The camera head of an inspection drone turns through 180° on a servo at one side and on this part at the other. The camera's lead has to leave through it.

Distances run outward from the inner wall of a groove in the head's cheek:
- The head is split through the axis, and its halves close round the part. Groove 1.7 mm wide and 12.2 mm across, then a 9.2 mm hole to the cheek's outer face at 3.6 mm.
- Ball bearing 8 × 12 × 3.5 mm, near face at 6.85 mm. Its outer ring is 10 mm inside and must not be touched.
- The lead's plug needs 5.9 mm clear, inside a nylon sleeve of 6.46 mm outer diameter.
- A knock puts 25 N across the bearing.
- 200 are needed each year.

The plug and the bearing leave little between them: the bore is 6.5 mm for the sleeve and the journal is 8 mm, so the wall is 0.75 mm. At the journal's root the knock bends it with 25 × 1.75 = 44 N mm, which is 44 / 28 = 1.6 MPa. Where the hub leaves the head it is 25 × 5 / 57 = 2.2 MPa. The thin wall is safe, and 7075-T6 keeps it hard against dents during fitting.

A flange 12 mm across and 1.6 mm thick sits in the groove and is trapped when the head closes, so no screw is needed. From it a 9.2 mm hub runs out to the bearing, 6.8 mm from the flange's inner face. Its shoulder meets the bearing's inner ring and stays inside the outer one.

The journal is 8.005 mm, a light press in the ring, and ends flush with the bearing with a 0.3 mm chamfer. All faces are round, so it is turned, drilled and parted off in one chucking.

CAD program (build123d, mm):

```python
"""Tilt pivot. Hollow, for the camera's lead. Z runs from the flange into the bearing."""

from build123d import *

HORN_X = (25.7, 27.3)
BEARING, BEARING_X = (8, 12, 3.5), -32.5  # MR128
PIVOT_BORE = 6.5
PIVOT_HUB = 9.2
PIVOT_FLANGE = 12


def shape(corners, plane=Plane.XY, grow=0):
    """A sketch through corners (u, v) or (u, v, radius)."""
    with BuildSketch(plane) as sketch:
        Polygon(*[c[:2] for c in corners], align=None)
        for c in corners:
            if len(c) > 2:
                fillet(sketch.vertices().sort_by_distance((c[0], c[1], 0))[0], c[2])
        if grow:
            offset(amount=grow)
    return sketch.sketch


PIVOT_FIT = BEARING[0] + 0.005  # k5 in the inner ring
PIVOT_SHOULDER = -BEARING_X - HORN_X[0]
PIVOT_L = PIVOT_SHOULDER + BEARING[2]

flange = HORN_X[1] - HORN_X[0]
section = [(PIVOT_BORE / 2, 0), (PIVOT_FLANGE / 2, 0), (PIVOT_FLANGE / 2, flange), (PIVOT_HUB / 2, flange), (PIVOT_HUB / 2, PIVOT_SHOULDER),
           (PIVOT_FIT / 2, PIVOT_SHOULDER), (PIVOT_FIT / 2, PIVOT_L - 0.3), (PIVOT_FIT / 2 - 0.3, PIVOT_L), (PIVOT_BORE / 2, PIVOT_L)]
with BuildPart() as pivot:
    revolve(shape(section, Plane.XZ), Axis.Z)

result = pivot.part
```
